A gripper spreads three jaws inside a wheel's bore. The jaws slide radially in open grooves of a round body, and something must keep them in. The datum is the body's front face; jaws lie at 0°, 120° and 240°.
- Each jaw is 40 mm wide up to the face; above it a 24 mm neck goes on. It spans radius 68 to 152 mm when spread, and draws in 11.5 mm.
- A 30 mm wide finger on the neck starts 12 mm above the face.
- Each jaw is pressed inward with 3.1 kN, 101 mm above the point that drives it outward, so its outer end lifts.
- Body: 244 mm across, with a lobe to radius 156 at each jaw, 70 mm wide at its end. M8 threads beside each jaw: 72 mm out and 40 aside, 128 out and 30 aside.
- Six sunk M10 bolts, on 208 mm from 30°, must be reachable.
- Dust, grease. 40 a year.

Each jaw is tilted by 3.1 kN × 0.101 m = 313 Nm. Over its length of 84 mm this lifts the outer end with some 3 to 4 kN, so this is a bearing face as much as a lid. I mill it from 6061 tooling plate, which is flat to begin with, and have it hard anodised against wear.

It is 10 mm thick, which leaves 2 mm under the fingers. Three slots of 25 mm let the necks through, so the plate laps 7.5 mm over each shoulder of a jaw and makes a T-slot of the groove. They start at radius 52, because the jaws draw in to 56.5, and are open outward.

The outline follows the body's lobes, which puts two screws right beside each jaw's outer end, where it lifts. Six 18 mm holes let a straight key reach the M10 bolts without taking the lid off. The middle has a shallow dish.

The model, in OpenSCAD:

```openscad
// Gripper lid. Laps over the jaws' shoulders, and so makes T-slots of their guides.

$fn = 96;

CORNER_R = 12;
CLEARANCE_M8 = 9;  // ISO 273
COUNTERBORE_M10 = 18;
GRIP_D = 244;
GRIP_LID_T = 10;
GRIP_PCD = 208;
LOBE_R = 156;
LOBE_W = 70;
LOBE_ROOT_W = 150;
LID_DISH_D = 70;
STROKE = 20;
WEDGE_ANGLE = 30;
JAW_NECK_W = 24;
JAW_FROM = 68;

JAWS = [for (k = [0:2]) 120 * k];
GRIP_LID_HOLES = [for (p = [[72, 40], [128, 30]], s = [-1, 1]) [p.x, s * p.y]];

inner = JAW_FROM - STROKE * tan(WEDGE_ANGLE) - 4;
eps = 0.01;

module rod(d, z0, z1) {
    translate([0, 0, z0])
        cylinder(d = d, h = z1 - z0);
}

module lobes_sketch() {
    // Round only the inside corners, where the lobes meet the disc
    offset(r = -CORNER_R)
        offset(delta = CORNER_R)
            union() {
                for (angle = JAWS)
                    rotate(angle)
                        polygon([
                            [GRIP_D / 3, -LOBE_ROOT_W / 2],
                            [LOBE_R, -LOBE_W / 2],
                            [LOBE_R, LOBE_W / 2],
                            [GRIP_D / 3, LOBE_ROOT_W / 2]
                        ]);
                circle(d = GRIP_D, $fn = 360);
            }
}

module jaw_slot() {
    translate([round(inner) + LOBE_R / 2, 0, -eps])
        linear_extrude(GRIP_LID_T + 2 * eps)
            offset(r = 3)
                offset(delta = -3)
                    square([LOBE_R, JAW_NECK_W + 1], center = true);
}

difference() {
    linear_extrude(GRIP_LID_T)
        lobes_sketch();

    for (angle = JAWS)
        rotate(angle) {
            jaw_slot();
            for (at = GRIP_LID_HOLES)
                translate(at)
                    rod(CLEARANCE_M8, -eps, GRIP_LID_T + eps);
        }

    // a straight driver reaches the gripper's bolts
    for (k = [0:5])
        rotate(30 + 60 * k)
            translate([GRIP_PCD / 2, 0])
                rod(COUNTERBORE_M10, -eps, GRIP_LID_T + eps);

    rod(LID_DISH_D, GRIP_LID_T - 1, GRIP_LID_T + eps);
}
```
